This part carries a gear motor's torque out of a dry enclosure to a printed lead screw, and must let no glycerine in, either round itself or along the shaft.

All heights are from the gearbox's face. The shaft is 3 mm, 2.5 mm across its flat, and 10 mm long; the flat starts at 1.0 mm, above a boss 0.8 mm high. The enclosure's neck has a smooth 6.7 mm bore up to 7.8 mm. The screw's foot, 9 mm across, starts at 8.0 mm, and nothing may reach higher than 12.2 mm inside it. The screw floats by 0.2 mm and carries up to 23 N of thrust, none of which may reach the gearbox.

Torque is 30 N mm in use and 120 N mm if the motor stalls, at 100 rpm. Build quantity is three a year.

Torque has to pass but thrust must not, so the top ends in two flats, 4.7 mm apart and 4.5 mm long, on which the screw's foot can slide. At stall the couple on their edges, 4.5 mm apart, is about 120 / 4.5 = 27 N, which printed plastic can take.

I turn the hub from 6.5 mm brass, which gives a clean seal groove and holds a thread. The groove is 5 mm across its floor and 1.3 mm wide, for a 5 × 1 mm O-ring: 0.85 mm of room in the neck squeezes it by 15%. The 3.05 mm bore is blind, 9.6 mm deep in a length of 10.8 mm, so nothing can creep along the shaft.

An M2 set screw, 2 mm from the lower end, bears on the shaft's flat. The thinnest brass is 0.8 mm, beside the drive flats.

The part in build123d (millimetres):

```python
"""Drive hub. The mouth of its bore is at z = 0, which is 1 mm above the gearbox's face."""

from build123d import *

LEAD_IN = 0.3  # chamfer at both ends and at the bore's mouth
HUB_D = 6.5
HUB_L = 10.8
HUB_BORE, HUB_BORE_L = 3.05, 9.6  # blind, so that nothing leaks along the shaft
HUB_AF, HUB_FLAT_L = 4.7, 4.5
GRUB_D = 2
GRUB_Z = 2
RING_BORE = 5
RING_GROOVE_W, RING_Z = 1.3, 4.6
UP = Align.CENTER, Align.CENTER, Align.MIN
DOWN = Align.CENTER, Align.CENTER, Align.MAX
FLAT = Rot(90, 0, 0)  # turns z onto -y, for the set screw's hole


def mouth(d):
    """The lead-in of a hole that runs from z = 0 down."""
    return Solid.make_cone(d / 2 - LEAD_IN, d / 2 + LEAD_IN, 2 * LEAD_IN, Plane.XY.offset(-2 * LEAD_IN))


with BuildPart() as hub:
    Cylinder(HUB_D / 2, HUB_L, align=UP)
    chamfer(hub.edges().filter_by(GeomType.CIRCLE), LEAD_IN)
    with BuildSketch(Plane.XY.offset(RING_Z)):
        Circle(HUB_D)
        Circle(RING_BORE / 2, mode=Mode.SUBTRACT)
    extrude(amount=RING_GROOVE_W / 2, both=True, mode=Mode.SUBTRACT)
    with Locations(*[(side * (HUB_AF + HUB_D) / 2, 0, HUB_L) for side in (-1, 1)]):
        Box(HUB_D, HUB_D, HUB_FLAT_L, align=DOWN, mode=Mode.SUBTRACT)
    with Locations(Rot(180, 0, 0)):
        Cylinder(HUB_BORE / 2, HUB_BORE_L, align=DOWN, mode=Mode.SUBTRACT)
        add(mouth(HUB_BORE), mode=Mode.SUBTRACT)
    with Locations(Pos(0, 0, GRUB_Z) * FLAT):
        Cylinder(GRUB_D / 2, HUB_D, align=DOWN, mode=Mode.SUBTRACT)

result = hub.part
```
